Design the cover that holds down the left wheel arm of a floor robot. Origin on the floor under the centre; x left, y rearward, z up.

The arm pivots along x at y -43, z 28, on a 28.6 mm sleeve (x 79.5 to 84.3) and a 7.9 mm stub (x 103 to 107). The chassis has the lower half of both bearings and ends at z 28, with screw posts at (111.5, -34.5), (92, 52) and (114, 52).

The gear case (x 86 to 101) ends in a 19.3 mm radius round the axle, at y 8.8, z 32.5. The wheel is 65 across, x 104.5 to 119.5. You stop the arm there, under 9.3 N, and again after 20 degrees of drop.

A lug on the arm, 9 wide at x 86 to 89.4, rises to z 63. From it a 4.5 N spring, 6.4 across, runs to y 27 at x 88, z 59.5. Wires pass at x 79.6, and cross at y 41. The deck is at z 69.5. 50,000 a year.

One moulding can be bearing cap, dust cover, both stops and spring anchor, which saves the assembler several small parts. It is ABS with 1.8 mm walls. It parts at z 28, through the pivot's axis, so the core forms both half bearings in a straight pull.

A low box covers the gears up to z 55. Only over the wheel does it rise, as an arch with 1.7 mm of room above the tyre; its top at z 68.5 clears the deck by 1 mm.

A rib over the axle line meets the gear case and takes the wheel's load. The lug passes through a slot whose rear end stops it after 20 degrees.

The spring hooks into an eye in a small bridge. Its two legs, 2.4 x 2.4 mm each, see 4.5 N x 4.5 mm / 4.6 mm³ = 4.4 MPa, low enough for ABS under lasting load. A long rib keeps wires off lug and spring, and a fork holds those that cross.

At full drop the lug takes the spring's end down to about z 57. The coil then reaches 57 - 3.2 = z 53.8, and would cut 1.2 mm into a flat roof. So the roof dips to z 53.2 at the slot's rear end and rises with the coil, about 0.6 mm below it. The dip keeps the 1.8 mm wall, and its underside clears the gear case by 0.8 mm. A higher spring would clear a flat roof too, but it needs a taller lug on the arm and deeper legs on the bridge.

CAD program (CadQuery, mm):

```python
"""Left wheel hood."""

import math
import cadquery as cq

WALL = 2.0
DRAFT, RIB_DRAFT = 1.0, 0.6
BIG = dict(d=2.9, pilot=2.3, clear=3.2, boss=6.0)  # ST2.9 tapping screw
HEIGHT = 78
HOOD_FORK = (92, 41)
WHEEL_D = 65
CASE_X, PIVOT_Y, PIVOT_Z, ARM_DROP = 86, -43, 28, 20
WHEEL_STAGES = [(0.5, 10, 46), (0.6, 12, 48), (0.8, 12, 38)]  # module, pinion, wheel
ARM = sum(m * (a + b) / 2 for m, a, b in WHEEL_STAGES)
ARM_RISE = math.degrees(math.asin((WHEEL_D / 2 - PIVOT_Z) / ARM))
AXLE_Y = PIVOT_Y + ARM * math.cos(math.radians(ARM_RISE))
CASE_R = (14.6, 18.4, 19.3)
CASE_W = 15.2
SLEEVE_D, STUB_D = 28.6, 8
HOOD_IN = [(84, -59.2), (103.5, -59.2), (103.5, -26.5), (122.2, -26.5), (122.2, 44), (84, 44)]
HOOD_Z, HOOD_SCREWS = 55, [(111.5, -34.5), (92, 52), (114, 52)]
SPRING_X, SPRING_Z, SPRING_POST_Y = 88, 59.5, 27
DIP_Z = 53.2  # the roof's lowest level, under the spring
SIDES = (1, -1)
LUG_W = 9


def prism(x0, x1, y0, y1, z0, z1, taper=DRAFT):
    """A rectangle drawn from z0 to z1, narrowing toward z1."""
    base = cq.Plane(((x0 + x1) / 2, (y0 + y1) / 2, z0), (1, 0, 0), (0, 0, z1 - z0))
    return cq.Workplane(base).rect(x1 - x0, y1 - y0).extrude(abs(z1 - z0), taper=taper)


def rod(x0, x1, y, z, d):
    """A round rod along x."""
    return cq.Workplane("YZ", origin=(x0, y, z)).circle(d / 2).extrude(x1 - x0)


def hood_outline(grow=0.0):
    points = [
        cq.Vector(x + (grow if x > 84 else -grow), y + (grow if y > 0 else -grow))
        for x, y in HOOD_IN
    ]
    wire = cq.Wire.makePolygon(points, close=True)
    return cq.Sketch().face(wire).vertices().fillet(1 + grow)


def spring_dip(wall=0.0):
    """Room in the roof for the coil, whose front end sinks as the arm drops; with a wall, the body round that room."""
    top = HOOD_Z + 0.2
    section = [(-40, top), (-40, DIP_Z), (-27, DIP_Z), (17.5, top)]
    room = prism(
        SPRING_X - 3.3 - wall, SPRING_X + 3.3 + wall, -32 - wall, 20 + wall, top, DIP_Z - 2
    )
    return (
        cq.Workplane("YZ", origin=(80, 0, 0))
        .polyline([(y, z - wall) for y, z in section])
        .close()
        .extrude(16)
        .intersect(room)
    )


def hood_body(inset, z0):
    """A low box over the gears and an arch over the wheel."""
    plan = (
        cq.Workplane("XY", origin=(0, 0, z0))
        .placeSketch(hood_outline(1.8 - inset))
        .extrude(HEIGHT - z0, taper=RIB_DRAFT)
    )
    arch = rod(100, 130, AXLE_Y, WHEEL_D / 2, WHEEL_D + 7 - 2 * inset).intersect(
        prism(100.2 + inset, 135, -50, 60, PIVOT_Z, HEIGHT, RIB_DRAFT)
    )
    return plan.intersect(prism(70, 135, -70, 60, z0, HOOD_Z - inset, 0).union(arch))


screw_lugs = (
    cq.Workplane("XY", origin=(0, 0, PIVOT_Z))
    .pushPoints([(x, y + (2 if y < 0 else -2)) for x, y in HOOD_SCREWS])
    .slot2D(12, 7.6, 90)
    .extrude(WALL)
)
hood = hood_body(0, PIVOT_Z).union(screw_lugs).cut(hood_body(1.8, PIVOT_Z - 1))
hood = hood.union(spring_dip(1.8)).cut(spring_dip())

# upper stop
hood = hood.union(
    prism(CASE_X, CASE_X + 14, AXLE_Y - 0.9, AXLE_Y + 0.9, HOOD_Z - 1, WHEEL_D / 2 + CASE_R[2], 0)
)

# bridge for the spring's hook
hood = hood.union(
    prism(SPRING_X - 3.8, SPRING_X + 3.8, SPRING_POST_Y, SPRING_POST_Y + 2.4, HOOD_Z - 1, SPRING_Z + 1.2)
)
hood = hood.cut(
    prism(SPRING_X - 1.4, SPRING_X + 1.4, SPRING_POST_Y - 0.4, SPRING_POST_Y + 2.8, HOOD_Z - 2, SPRING_Z - 1.2)
)

# keeps the wires off lug and spring
hood = hood.union(
    prism(SPRING_X - 5.2, SPRING_X - 3.7, -55, SPRING_POST_Y - 3, HOOD_Z - 1, 65, RIB_DRAFT)
)

# two ribs that hold a lead between them
fork_x, fork_y = HOOD_FORK
for s in SIDES:
    y = fork_y + s * (2.6 / 2 + 0.7)
    hood = hood.union(prism(fork_x - 2.5, fork_x + 2.5, y - 0.7, y + 0.7, HOOD_Z - 0.5, HOOD_Z + 6))

# The lug meets the slot's rear end when the arm has dropped all the way.
drop = math.radians(ARM_DROP)
slot_end = PIVOT_Y + (DIP_Z - PIVOT_Z) * math.tan(drop) + LUG_W / 2 / math.cos(drop)
hood = hood.cut(
    prism(CASE_X - 0.7, CASE_X + 4.1, PIVOT_Y - LUG_W / 2 - 1.5, slot_end, HOOD_Z - 5, HOOD_Z, 0)
)

# pivot bores
hood = hood.cut(rod(CASE_X - 7, CASE_X, PIVOT_Y, PIVOT_Z, SLEEVE_D + 0.25))
hood = hood.cut(rod(CASE_X + CASE_W, CASE_X + 22, PIVOT_Y, PIVOT_Z, STUB_D + 0.2))

# screw holes
hood = hood.cut(
    cq.Workplane("XY", origin=(0, 0, PIVOT_Z))
    .pushPoints(HOOD_SCREWS)
    .circle(BIG["clear"] / 2)
    .extrude(WALL)
)

result = hood
```
